Left side wall of a bench cabinet that a sliding curtain of slats closes. Datum: (y forward from the cabinet's rear, z up from the bench), in mm.
- Base, underside z 40: M5 threads at z 47.5, y 80, 230, 380, 530; 5 mm dowels, 6 proud, at y 130, 480.
- Deck: M5 at z 169, y 240, 405, 570; dowels at y 290, 520.
- Other M5 threads: (38, 633), (110, 662), (194, 535), (560, 535), (328, 570), (328, 650).
- Guide strip 11.9 wide, 3 thick on 1 mm tape; outer edge along y 13, z 687, y 597, corner radii 32 and 197, front end z 176.
- Slats 4.8 thick slide on that edge, 3.25 past the wall's face, and are pushed over top and front. A 7.5 wide glider runs at the rear. All enter from below.
- M6 stop screw (9, 48.5); M4 earth screw (120, 215).
- Lifting load 310 N; 20 a year.

The wall has to be frame and track at once, so I mill it from 10 mm aluminium plate; steel would weigh three times as much. It is hard anodised because slats rub in it.

One recess, 4 mm deep, takes strip and tape flush and clears the slat ends by 0.75 mm. The outline runs parallel to the strip, 13 mm outside its edge. At the rear that leaves a 5 mm lip and an 8 mm groove for the glider, open at the bottom for feeding in. Over top and front a pushed curtain would buckle in 8 mm, so the lip widens to 7.6 mm along a 30 mm ramp and leaves 5.4 mm for the slats.

Each rear dowel gets a round 5.1 mm seat and each front one a slot 8 mm long, which takes up spacing errors. Their mouths are chamfered. Screw holes are 5.5 mm. Round the earth thread a shallow 10 mm spot face gives bare metal once masked.

CAD program (CadQuery, mm):

```python
"""Left cheek."""

import math

import cadquery as cq

HEIGHT = 700
LENGTH = 610
CHEEK_T, CHEEK_CHAMFER = 10, 0.5
BOTTOM = 40  # bench to the underside of cheeks and base
REAR_R = 45
FRONT_R = 210
SHEET = 2
CLEAR = {3: 3.4, 4: 4.5, 5: 5.5, 6: 6.6}  # clearance holes
LIP, GUIDE, RECESS = 5, 13, 25  # the slats run between lip and guide strip
GROOVE_DEPTH = 4
GROOVE_END_R = 5.5
OUTER = 7.6  # over top and front, where the slats are pushed, the lip is wider and closes the track to 5.4
OUTER_START, OUTER_RAMP, OUTER_BLEND = 60, 30, 20  # the ramp from the narrow lip to the wide one
STOP_Y, STOP_Z, STOP_D = (LIP + GUIDE) / 2, 48.5, 6
BACK_Y, BACK_TOP = 26, 672
BASE_T = 15
BASE_MID = BOTTOM + BASE_T / 2
BASE_REAR = BACK_Y + SHEET
FRONT_Y = LENGTH - 4  # front edge of base and deck
UPPER_SCREW_Z = 633
CHAMBER_L, CHAMBER_H = 390, 370
DECK_TOP, DECK_T = 175, 12
DECK_MID = DECK_TOP - DECK_T / 2
DECK_REAR = FRONT_Y - CHAMBER_L - 10
WALL_Y = DECK_REAR - SHEET
CEILING_Z = DECK_TOP + CHAMBER_H
AXIS_Y = 380  # optical axis
BASE_SIDE_Y, DECK_SIDE_Y = (80, 230, 380, 530), (240, 405, 570)
BASE_DOWEL_Y, DECK_DOWEL_Y = (130, 480), (290, 520)
DOWEL_SEAT, DOWEL_SLOT, DOWEL_DEPTH, DOWEL_LEAD = 5.1, 8, 7, 0.5  # in a cheek: a hole for the rear dowel, a slot for the front one
PROFILE = 20
MEMBERS = {  # y and z of each cross member
    "back": (BASE_REAR + PROFILE / 2, UPPER_SCREW_Z),
    "top": (110, BACK_TOP - PROFILE / 2),
    "wall": (WALL_Y - PROFILE / 2, CEILING_Z - PROFILE / 2),
    "lintel": (560, CEILING_Z - PROFILE / 2),
}
CAMERA_BASE = 38
CARRIAGE_T = 8
BRIDGE_T = 12
BRIDGE_FRONT = AXIS_Y - CAMERA_BASE - CARRIAGE_T
BRIDGE_MID = BRIDGE_FRONT - BRIDGE_T / 2
BRIDGE_SIDE_Z = (570, 650)
CHEEK_EARTH = (120, 215)
SPOT_D, SPOT_DEPTH = 10, 0.3  # round each a spot face, masked against the anodising, which a toothed washer bites

CHEEK_PILOTS, CHEEK_SLOTS = [[(base, BASE_MID), (deck, DECK_MID)] for base, deck in zip(BASE_DOWEL_Y, DECK_DOWEL_Y)]
CHEEK_SCREWS = [(y, BASE_MID) for y in BASE_SIDE_Y] + [(y, DECK_MID) for y in DECK_SIDE_Y] + list(MEMBERS.values()) + [(BRIDGE_MID, z) for z in BRIDGE_SIDE_Z]


def recess_outline():
    """Groove and guide strip's seat in one: open at the rear, so that the shutter can be fed in."""
    front_end = DECK_TOP - GROOVE_END_R
    ramp = [(OUTER_START, HEIGHT - LIP), (OUTER_START + OUTER_RAMP, HEIGHT - OUTER)]
    angle = math.atan2(OUTER - LIP, OUTER_RAMP)
    blend = OUTER_BLEND * math.tan(angle / 2)  # from each corner of the ramp to the ends of its blend
    dy, dz = blend * math.cos(angle), blend * math.sin(angle)
    return (
        cq.Workplane("YZ")
        .moveTo(LIP, BOTTOM)
        .lineTo(LIP, HEIGHT - REAR_R)
        .tangentArcPoint((REAR_R, HEIGHT - LIP), relative=False)
        .lineTo(ramp[0][0] - blend, ramp[0][1])
        .tangentArcPoint((ramp[0][0] + dy, ramp[0][1] - dz), relative=False)
        .lineTo(ramp[1][0] - dy, ramp[1][1] + dz)
        .tangentArcPoint((ramp[1][0] + blend, ramp[1][1]), relative=False)
        .lineTo(LENGTH - FRONT_R, HEIGHT - OUTER)
        .tangentArcPoint((LENGTH - OUTER, HEIGHT - FRONT_R), relative=False)
        .lineTo(LENGTH - OUTER, front_end + GROOVE_END_R)
        .tangentArcPoint((LENGTH - OUTER - GROOVE_END_R, front_end), relative=False)
        .lineTo(LENGTH - RECESS + GROOVE_END_R, front_end)
        .tangentArcPoint((LENGTH - RECESS, front_end + GROOVE_END_R), relative=False)
        .lineTo(LENGTH - RECESS, HEIGHT - FRONT_R)
        .tangentArcPoint((LENGTH - FRONT_R, HEIGHT - RECESS), relative=False)
        .lineTo(REAR_R, HEIGHT - RECESS)
        .tangentArcPoint((RECESS, HEIGHT - REAR_R), relative=False)
        .lineTo(RECESS, BOTTOM)
        .close()
    )


part = (
    cq.Workplane("YZ")
    .moveTo(0, BOTTOM)
    .lineTo(0, HEIGHT - REAR_R)
    .tangentArcPoint((REAR_R, HEIGHT), relative=False)
    .lineTo(LENGTH - FRONT_R, HEIGHT)
    .tangentArcPoint((LENGTH, HEIGHT - FRONT_R), relative=False)
    .lineTo(LENGTH, BOTTOM)
    .close()
    .extrude(-CHEEK_T)
    .faces("<X or >X")
    .edges()
    .chamfer(CHEEK_CHAMFER)
)

for d, centres in ((CLEAR[5], CHEEK_SCREWS), (STOP_D, [(STOP_Y, STOP_Z)]), (4, [CHEEK_EARTH])):
    part = part.cut(cq.Workplane("YZ").pushPoints(centres).circle(d / 2).extrude(-CHEEK_T))

part = part.cut(recess_outline().extrude(-GROOVE_DEPTH))

# dowel seats
part = part.cut(cq.Workplane("YZ").pushPoints(CHEEK_PILOTS).circle(DOWEL_SEAT / 2).extrude(-DOWEL_DEPTH))
part = part.cut(cq.Workplane("YZ").pushPoints(CHEEK_SLOTS).slot2D(DOWEL_SLOT, DOWEL_SEAT).extrude(-DOWEL_DEPTH))
part = (
    part.edges(">X")
    .filter(
        lambda edge: any(
            math.hypot(edge.Center().y - y, edge.Center().z - z) < DOWEL_SLOT / 2
            for y, z in CHEEK_PILOTS + CHEEK_SLOTS
        )
    )
    .chamfer(DOWEL_LEAD)
)

part = part.cut(cq.Workplane("YZ").pushPoints([CHEEK_EARTH]).circle(SPOT_D / 2).extrude(-SPOT_DEPTH))

result = part
```
